This screw moves a circuit breaker's truck 200 in 20 turns of a hand crank, clockwise for in, against 900 N. It also carries the locks. Distances run back from the rear face of the fixed beam.

- Bearing: bore 20, seat for a head at −10 in a recess 25 wide. The screw goes in from the front.
- Crank: 12 square socket, entering from −30.
- Nut, on the truck: 40 long, core bore 15.5, at 15 to 55 in the test position.
- Collars: bore 20 at 0.1 to 15, bore 15 at 255 to 270, with 6 mm cross pins at 7.5 and 262.5.
- Two forks on the truck, each with a 12.5 gap, stop the screw turning. One, at 84 to 90 in test, must engage there and in service; the other, at 92 to 104, in test only.
- A locked crank may be forced with 25 N m.
- 1,200 a year.

Twenty turns for 200 set a lead of 10, and clockwise for in makes the thread left-handed. It is trapezoidal, 19.95 over a root of 15, so it passes through the 20 bores from the front. The 900 N need 900 × 10 / 2π = 1.4 N m before friction.

The forks engage on squares of 10.5; the round parts, at least 14.8 thick, keep them out. The test square runs from 83 to 105, for both forks. The service square is 10 long, so the 12 mm fork never fits it. Twenty whole turns bring both squares round at the same angle. At 25 N m a square sees 25,000 / (0.208 × 10.5³) = 104 N/mm².

The test square interrupts the thread. The nut bridges it with 40 − 22 − 2 × 2.6 = 12.8 still engaged, over one turn. Each thread end is chamfered to below the root, so the nut picks it up again cleanly.

It is turned and threaded from C45 bar, then the squares are milled.

The model, in build123d:

```python
"""Racking screw. Along Z from the beam's back; the square in front takes the crank, the two behind take the 6 mm fork, and the first of these also the 12 mm fork."""

from math import atan2, cos, degrees, dist, radians, sin, tan
from build123d import *

CUT = Mode.SUBTRACT


def polar(centre, radius, angle):
    return (centre[0] + radius * cos(radians(angle)), centre[1] + radius * sin(radians(angle)))


def heading(a, b):
    return degrees(atan2(b[1] - a[1], b[0] - a[0]))


O = (0, 0)
RUN = 0.05  # off every shaft that turns in a reamed hole
RACK_TRAVEL, SCREW_D, SCREW_ROOT, SCREW_LEAD, SCREW_RELIEF, SCREW_END = 200, 20, 15, 10, (15, 27), 302  # left-hand trapezoidal thread
NUT_Y = SCREW_RELIEF[0]
NUT_LENGTH = 40
THREAD_START, THREAD_END = SCREW_RELIEF[0] + SCREW_LEAD / 2, NUT_Y + NUT_LENGTH + RACK_TRAVEL
COLLAR_LENGTH = NUT_Y
COLLAR_PIN_D = 6
COLLAR_PINS = [y + COLLAR_LENGTH / 2 for y in (0, THREAD_END)]
LOCK_Y = 84
LOCK_FLATS = (22, 10)  # the test square takes both forks; the service square is shorter than the 12 mm fork is thick
LOCK_SQUARES = (LOCK_Y - 1, LOCK_Y - 3 + RACK_TRAVEL)  # where the screw's flats begin; the 6 mm fork also drops in a quarter turn from either end
THREAD_SPANS = [(SCREW_RELIEF[1], LOCK_SQUARES[0]), (LOCK_SQUARES[0] + LOCK_FLATS[0], THREAD_END)]  # before and behind the test square
LOCK_SQUARE = 10.5
SCREW_GROOVE = 4.4
THREAD_ANGLE = 30
CRANK_SQUARE = 12
NECK_R, THREAD_CHAMFER = SCREW_ROOT / 2 - 0.1, 2.6  # at each neck the screw's thread ends in a chamfer to below its root
THRUST_FACE = -10
SCREW_SEAT, SCREW_HEAD_D, SQUARE_CORNERS, SQUARE_SPAN = THRUST_FACE - 0.2, 24, 15.5, (-26, -14)
WAYS = {"X": (1, 0, 0), "Y": (0, 1, 0), "Z": (0, 0, 1)}


def across(axis, at):
    return {"X": Plane.YZ.offset(at), "Y": Plane.XZ.offset(-at), "Z": Plane.XY.offset(at)}[axis]


def outline(points):
    """A polygon; a third number rounds that corner."""
    if sum(a[0] * b[1] - b[0] * a[1] for a, b in zip(points, [*points[1:], points[0]])) < 0:
        points = points[::-1]
    corners = []
    for before, p, after in zip([points[-1], *points], points, [*points[1:], points[0]]):
        back, on, r = heading(p, before), heading(p, after), p[2] if len(p) > 2 else 0
        half = ((on - back + 180) % 360 - 180) / 2
        leg, crown = r / tan(radians(abs(half))), r / sin(radians(abs(half))) - r
        corners.append((polar(p, leg, back), polar(p, crown, back + half), polar(p, leg, on)))
    arcs = [Edge.make_three_point_arc(*corner) for corner in corners if dist(corner[0], corner[2]) > 1e-6]
    lines = [Edge.make_line(a[2], b[0]) for a, b in zip(corners, [*corners[1:], corners[0]]) if dist(a[2], b[0]) > 1e-6]
    with BuildSketch() as sketch:
        make_face(arcs + lines)
    return sketch.sketch


def pad(axis, sketch, start, end, mode=Mode.ADD, draft=0):
    """The sketch extruded along an axis; with draft it narrows toward the end."""
    way = Vector(WAYS[axis]) * (1 if end > start else -1)
    face = (across(axis, start) * sketch).face()
    extrude(face if face.normal_at().dot(way) > 0 else -face, abs(end - start), taper=draft, mode=mode)


def rounds(axis, places, d, start, end, mode=Mode.ADD):
    with BuildSketch(across(axis, start)) as sketch:
        with Locations(*places):
            Circle(d / 2)
    extrude(sketch.sketch, end - start, dir=WAYS[axis], mode=mode)


def holes(axis, places, d, start=-700, end=700):
    rounds(axis, places, d, start, end, CUT)


def turned(axis, section, mode=Mode.ADD, at=(0, 0, 0)):
    """A section of (radius, length) revolved about an axis."""
    radial, normal = {"X": ((0, 1, 0), (0, 0, -1)), "Y": ((1, 0, 0), (0, 0, 1)), "Z": ((1, 0, 0), (0, -1, 0))}[axis]
    sketch = outline(section) if isinstance(section, list) else section
    revolve(Plane(at, radial, normal) * sketch, Axis(at, WAYS[axis]), mode=mode)


def helical_groove(section, lead, start, turns, left=False):
    """A thread's groove about Z; section is (radius, length) about the groove's middle, which crosses +x at start."""
    with BuildLine():
        path = Helix(lead, lead, section[0][0], lefthand=left)
    groove = sweep(Plane.XZ * outline(section), path, is_frenet=True, mode=Mode.PRIVATE)
    for first in (0, 1):
        add([Pos(0, 0, start + k * lead) * groove for k in range(first, turns, 2)], mode=CUT, clean=False)


def thread_groove(floor, wide, mouth):
    """The section of a trapezoidal groove, from the radius of its floor to that of its mouth."""
    half = wide / 2 + abs(mouth - floor) * tan(radians(THREAD_ANGLE / 2))
    return [(floor, -wide / 2), (mouth, -half), (mouth, half), (floor, wide / 2)]


r, root, seat = (SCREW_D - RUN) / 2, SCREW_ROOT / 2, SCREW_SEAT
with BuildSketch() as square:
    Rectangle(CRANK_SQUARE, CRANK_SQUARE)
    Circle(SQUARE_CORNERS / 2, mode=Mode.INTERSECT)
with BuildSketch() as flats:
    Circle(SCREW_D)
    Rectangle(LOCK_SQUARE, LOCK_SQUARE, mode=CUT)
with BuildPart() as part:
    crests = [p for start, end in THREAD_SPANS for p in ((NECK_R, start), (r, start + THREAD_CHAMFER), (r, end - THREAD_CHAMFER), (NECK_R, end))]
    turned("Z", [(0, SCREW_RELIEF[1]), *crests, (0, THREAD_END)])
    helical_groove(thread_groove(root, SCREW_GROOVE, r + 0.5), SCREW_LEAD, THREAD_START, THREAD_END // SCREW_LEAD - 1, left=True)
    turned("Z", [(0, SQUARE_SPAN[1]), (SCREW_HEAD_D / 2, SQUARE_SPAN[1]), (SCREW_HEAD_D / 2, seat), (r, seat), (r, SCREW_RELIEF[0]), (NECK_R, SCREW_RELIEF[0]), (NECK_R, SCREW_RELIEF[1]), (0, SCREW_RELIEF[1])])
    rounds("Z", [O], 2 * NECK_R, THREAD_END, SCREW_END)
    pad("Z", square.sketch, *SQUARE_SPAN)
    for start, length in zip(LOCK_SQUARES, LOCK_FLATS):
        pad("Z", flats.sketch, start, start + length, CUT)
    holes("X", [(0, z) for z in COLLAR_PINS], COLLAR_PIN_D)

result = part.part
```
